- One of two horizontal supports, above and below, for a folding outrigger's upright hinge pin.
- From the pin's axis: the frame's upright back plate is 32 mm inboard, and the machine's width limit is 110 mm outboard.
- Hinge pin: 25 mm, drawn out for service.
- The arm is locked folded or spread, 90° apart, by a loose 20 mm pin dropped in by hand. Its two places are 32 mm outboard and 32 mm either side of the hinge pin.
- Loads: 45 kN on the hinge pin from the jack, inward at the upper support and outward at the lower. If someone drives off with the jack down, 61 kN on the locking pin.
- Rain, mud and paint in the holes.
- Yearly need: 240.

The locking pin sets the thickness. It fits loosely, so one plate may take its whole load. In 12 mm of S355, 61,000 / (20 × 12) makes 254 MPa of bearing pressure, under the steel's yield for a rare mishap. The hinge pin's 45 kN makes 150 MPa.

All three holes lie in one flat plate, so laser cutting puts them in true relation without a drilling jig. The hinge hole is 25.3. The locking holes are 20.5, because a gloved hand has to drop that pin through painted, muddy plates.

The plate is 112 wide along its weld to the back plate. Outboard it ends 54 mm from the hinge axis, which leaves nearly 12 mm of steel beyond the locking holes and stays well inside the width limit. The outer corners are rounded by 8 where people brush past.

CAD program (CadQuery, mm):

```python
"""Hinge plate."""

import cadquery as cq

HEAVY = 12
LUG_PLAY = 0.3
EAR_R = 32
ARM_PIN = 25
LOCK_AT = 32
HINGE_HALF = 56
LOCK_HOLE = 20.5


def both(v):
    return (-v, v)


def make_hinge_plate():
    # One lock hole for the folded arm and one for the spread arm
    return (
        cq.Workplane("XY")
        .polyline([(-HINGE_HALF, -EAR_R), (HINGE_HALF, -EAR_R), (HINGE_HALF, 54), (-HINGE_HALF, 54)])
        .close()
        .extrude(HEAVY / 2, both=True)
        .edges("|Z and >Y")
        .fillet(8)
        .cut(cq.Workplane("XY").circle((ARM_PIN + LUG_PLAY) / 2).extrude(HEAVY, both=True))
        .cut(
            cq.Workplane("XY")
            .pushPoints([(x, LOCK_AT) for x in both(LOCK_AT)])
            .circle(LOCK_HOLE / 2)
            .extrude(HEAVY, both=True)
        )
    )


result = make_hinge_plate()
```
